Each wheel of a robot steers about a vertical axis under a fixed block. If the electronics fail, something solid must stop the wheel before its cables are overtwisted.

Datum: the steering axis, at the block's underside.
- The block is 84 (x) by 80 (y), with two M4 threads 14 deep at x = ±14, y = 36.
- Below it turns the wheel carrier's arm. Its top is 7 mm under the block and it is 24 thick and 60 wide. One end is round, radius 30 about the axis; the other runs straight for 52 mm. With the wheel straight ahead, the straight end points to −y.
- Free travel ±93°; solid contact by 97°, both ways.
- Steering torque at the stop: 14 N·m.
- Cement dust and splashes.
- 240 a year.

One bar can serve both directions if it stands opposite the arm's straight end. I mill it from 6061: 42 long, 8 thick and 23 high. It hangs 16 mm down beside the arm.

Its inner face is 32 mm from the axis, so the arm's round end passes with 2 mm to spare. The length sets the angle. At 95° the bar's corner is 32 cos 5° − 21 sin 5° = 30 mm from the arm's centreline, which is the arm's half width. The other corner does the same the other way.

There the lever is about 24 mm, so 14 N·m pushes with 590 N. The push acts 15 mm below the block, and the bar tips about its outer edge, 4 mm from the screws: 590 × 15 / 4 = 2.2 kN, which one M4 screw can carry even alone.

Both holes go right through, so the screws enter from below and the bar can be changed with the wheel in place.

CAD program (FreeCAD, mm):

```python
"""Stop tab. The carrier's hard stop, both ways.

The steering axis is at x = y = 0. Heights are above the floor, so the block's underside is at z = 257.
"""

import FreeCAD as App
import Part
from FreeCAD import Vector

CLEAR = {3: 3.4, 4: 4.5, 5: 5.5, 6: 6.6}
BLOCK_W = 80
BLOCK_Z = 257
TAB_L, TAB_T, TAB_Z, TAB_SCREWS = 42, 8, 234, 28

TAB_Y = (BLOCK_W - TAB_T) / 2
TAB_HOLES = [(x, TAB_Y) for x in (-TAB_SCREWS / 2, TAB_SCREWS / 2)]

tab = Part.makeBox(TAB_L, TAB_T, BLOCK_Z - TAB_Z, Vector(-TAB_L / 2, TAB_Y - TAB_T / 2, TAB_Z))
for x, y in TAB_HOLES:
    tab = tab.cut(Part.makeCylinder(CLEAR[4] / 2, BLOCK_Z - TAB_Z, Vector(x, y, TAB_Z)))

result = tab
Part.show(result)
```
